- Holds a child's fingertip against the cloth strip that moves the finger, in an air-driven rehabilitation glove.
- Datum: the line across the strip where it bends at the finger joint. From there the strip runs straight for 35 mm, then rounds the fingertip by 55 degrees on a 7 mm radius and ends 4 mm further on. It is 22 mm wide and 1.5 mm thick.
- The finger is up to 16 mm wide and 11 mm deep near the joint, and thinner at the tip. A carer slides it in while it is limp.
- The joint bends from 0 to 100 degrees. The part must not hold it bent.
- It carries 150 g when the finger is lifted.
- Bare skin, sweat.
- 30,000 a year.

Anything sewn across the joint would have to stretch each time the finger opens. So the side walls are sewn only to the straight part of the strip and round the tip, starting about 2 mm in front of the bend line.

It is die cut from 1.5 mm knit-faced neoprene, soft enough to be both belly and walls in one piece. The flat blank is about 47 mm long and 43.5 mm across at its widest. It folds up on 6 mm radii into a sleeve 19 mm wide inside and 12 mm deep at the mouth, and gets shallower towards the tip as a finger does.

Behind the sewn walls the belly runs on as a loose tongue about 20 mm wide at its end. It gives the carer an edge to open, and it moves freely when the joint bends. The palm side has a 9 × 3.5 mm slit.

The part in CadQuery (millimetres):

```python
"""Long pocket, as it lies with the finger joint bent by 50 degrees.

The origin is on the axis of the bellows that bends the finger, not on the brief's datum: the strip's bend line lies at y = -28.7, z = -11.
From there the strip runs towards -y and down at 50 degrees.
"""

import math
import cadquery as cq

PITCH = 3.5
FINGER_FOLDS = 12
FINGER_BEND = 70
ANCHOR_LENGTH = 20
AXIS_HEIGHT = 11
END_PLAY = 0.25
STATION = ANCHOR_LENGTH + 2 * END_PLAY
TIP_TILT = 20  # the far end of the bellows stands on a wedge, so that its folds rest half way between the straight and the closed finger
CLOTH = 1.5
STRIP_WIDTH = 22
JOINT_R = 5
NOSE_BEND, NOSE_R, NOSE_LAND = 55, 7, 4  # the strip rounds the fingertip
POCKET_R, SLIT_LENGTH, SLIT_WIDTH = 6, 9, 3.5
THREAD = 0.5

# Sizes along the straight part of a finger strip, from its bend at the finger joint.
MOUTH, SLIT, NOSE, DEPTH = -5, 9, 35, 12

FINGER_LENGTH = FINGER_FOLDS * PITCH
STALL_BEND = FINGER_BEND - TIP_TILT
JOINT_REACH = JOINT_R * math.tan(math.radians(STALL_BEND / 2))

# The strip's bend line, where the cloth under the anchor meets the cloth under the fingertip
finger_r = FINGER_LENGTH / math.radians(FINGER_BEND)
tip_reach = STATION + finger_r * math.sin(math.radians(FINGER_BEND))
tip_drop = finger_r * (1 - math.cos(math.radians(FINGER_BEND)))
bend_line = (
    tip_reach
    - tip_drop / math.tan(math.radians(STALL_BEND))
    - AXIS_HEIGHT * math.tan(math.radians(STALL_BEND / 2))
)
TO_STALL = cq.Location((0, -bend_line, -AXIS_HEIGHT)) * cq.Location((0, 0, 0), (1, 0, 0), STALL_BEND)

# A pocket is a straight sleeve, sewn to the straight part of its strip and as long as that: nothing in it stretches as the finger opens.
# Its belly runs on past the sewn walls as a loose tongue.
nose_angle = math.radians(NOSE_BEND)
inner_r, land = NOSE_R - CLOTH, NOSE_LAND - THREAD
deepest = cq.Vector(0, -JOINT_REACH, -CLOTH - DEPTH)
tip = cq.Vector(
    0,
    -NOSE - inner_r * math.sin(nose_angle) - land * math.cos(nose_angle),
    -NOSE_R + inner_r * math.cos(nose_angle) - land * math.sin(nose_angle),
)
normal = (tip - deepest).cross(cq.Vector(-1, 0, 0)).normalized()
place = cq.Plane(origin=deepest + normal * CLOTH, xDir=(-1, 0, 0), normal=normal)

belly = STRIP_WIDTH / 2 - POCKET_R
roll = POCKET_R * math.pi / 2


def on_wall(s):
    """Where a place along the strip meets the wall, in the flat pattern."""
    p = place.toLocalCoords(cq.Vector(0, -s, -CLOTH))
    return belly + roll - p.z - POCKET_R, p.y


# The flat pattern
half = [
    (belly + roll - POCKET_R + CLOTH, -(tip - deepest).Length),
    on_wall(NOSE + inner_r * math.tan(nose_angle / 2)),
    on_wall(JOINT_REACH),
    (belly + 5, JOINT_REACH - MOUTH),
]
sheet = (
    cq.Workplane("XY")
    .polyline(half + [(-u, v) for u, v in half[::-1]])
    .close()
    .extrude(-CLOTH)
)
sheet = sheet.edges("|Z").edges(">>Y[1]").fillet(inner_r)
sheet = sheet.edges("|Z").edges("<Y").fillet(5)
sheet = sheet.edges("|Z").edges(">Y").fillet(6)
pattern = sheet.faces(">Z").val()

# The belly stays flat and has the slit
slit = (
    cq.Workplane("XY", origin=(0, JOINT_REACH - SLIT, 0))
    .ellipse(SLIT_LENGTH / 2, SLIT_WIDTH / 2)
    .extrude(2 * CLOTH, both=True)
)
middle = sheet.intersect(cq.Workplane("XY").box(2 * belly, 200, 10)).cut(slit)

# The wall stands square to the belly
wall = (
    sheet.translate((-belly - roll, 0, 0))
    .intersect(cq.Workplane("XY").box(100, 200, 10, centered=(False, True, True)))
    .rotate((0, 0, 0), (0, 1, 0), 90)
    .translate((STRIP_WIDTH / 2, 0, -POCKET_R))
)


def section(s):
    """The cloth's section at s along the roll between belly and wall."""
    ruling = cq.Edge.makeLine(cq.Vector(belly + s, -100, 0), cq.Vector(belly + s, 100, 0))
    across = [v.Y for v in pattern.intersect(ruling).Vertices()]
    low, high = min(across), max(across)
    angle = s / POCKET_R
    corners = [(low, POCKET_R), (high, POCKET_R), (high, POCKET_R - CLOTH), (low, POCKET_R - CLOTH)]
    return cq.Wire.makePolygon(
        [cq.Vector(belly + r * math.sin(angle), y, r * math.cos(angle) - POCKET_R) for y, r in corners],
        close=True,
    )


# The roll, lofted through its sections from one corner of the pattern to the next
steps = [0, *sorted(v.X - belly for v in pattern.Vertices() if belly < v.X < belly + roll), roll]
rolled = [
    cq.Solid.makeLoft([section(a + (b - a) * k / 6) for k in range(7)])
    for a, b in zip(steps, steps[1:])
]

side = rolled + wall.solids().vals()
other_side = [solid.mirror("YZ") for solid in side]
pocket = middle.solids().val().fuse(*side, *other_side, tol=1e-4).clean()

result = cq.Workplane(obj=pocket.moved(TO_STALL * cq.Location(place)))
```
